In a miniature camera's pan drive, one flexible strip links a crank to a pushing blade and provides the two hinges between them. From the crank's outer edge, all along the push, the crank's bonding face covers 0 to 0.3 mm, a rigid link 1.3 to 1.5 mm, and the blade's fork 1.7 to 2.175 mm; all are 1.6 mm tall. The first hinge turns up to 34° one way and 28° the other and may resist with 0.0012 N mm at 30°; the second turns about 4°. The strip pushes and pulls with up to 0.045 N and must spring back without a set. A stop plate 0.3 mm thick passes through the first gap at mid-height. The drive runs dry, and ten strips a year are needed.

Play would be lost angle, so the hinges are bare film between bonded pieces. PET, 0.023 mm thick, springs back from about 1.2 % strain. Over the 1.0 mm gap, 34° costs 0.023 × 0.59/2 = 0.7 % in bending alone; with the push I estimate 1.1 %, still to be tested.

A window 1.1 mm high leaves two necks of 0.25 mm at top and bottom. They resist 30° with about 0.0011 N mm and leave 0.4 mm above and below the stop plate. The window's corners have 0.08 mm radii, so that the necks don't tear at their roots.

The second hinge turns little, so it is only 0.2 mm long, with necks 0.6 mm high that don't bow under the push. I estimate that the strip buckles at 0.057 N against the 0.045 N push, which is to be tested.

The laser cuts the windows first and the outline after bonding, so the gaps stay true.

The part in CadQuery (millimetres):

```python
"""Coupler film. From the crank block to the tip socket, which is the blade's fork; the bare necks on both sides of the coupler, the rigid link, are hinges.
X runs along the push, with the crank's outer edge at -3.0; Y is the height, from the strip's middle."""

import cadquery as cq

FILM = 0.023
PAN_Y = -2.2
BLADE_Y = -0.95
PZT_T = 0.11
SHIM_T = 0.03
BLADE_T = 2 * PZT_T + SHIM_T
LINK_H = 1.6
BLOCK_W = 0.3
HINGE_GAP, NECK_H, NECK_R = 1.0, 0.25, 0.08
TIP_GAP, TIP_NECK_H = 0.2, 0.6
COUPLER_L = 0.2
BLOCK_Y, LEAF_Y = PAN_Y - HINGE_GAP / 2 - BLOCK_W, PAN_Y + HINGE_GAP / 2  # near edges of the block and of the coupler
SOCKET_Y, SOCKET_FAR = LEAF_Y + COUPLER_L + TIP_GAP, BLADE_Y + BLADE_T / 2


def link_strip(near_y, width):
    """The outline of a strip as tall as the linkage, at its place along the push."""
    return cq.Workplane("XY").center(near_y + width / 2, 0).rect(width, LINK_H)


far_y = SOCKET_FAR
gaps = [(LEAF_Y - HINGE_GAP, HINGE_GAP, NECK_H), (SOCKET_Y - TIP_GAP, TIP_GAP, TIP_NECK_H)]

film = link_strip(BLOCK_Y, far_y - BLOCK_Y).extrude(FILM)
for y, length, neck in gaps:
    window = (
        cq.Workplane("XY")
        .center(y + length / 2, 0)
        .rect(length, LINK_H - 2 * neck)
        .extrude(FILM)
        .edges("|Z")
        .fillet(NECK_R)
    )
    film = film.cut(window)

result = film
```
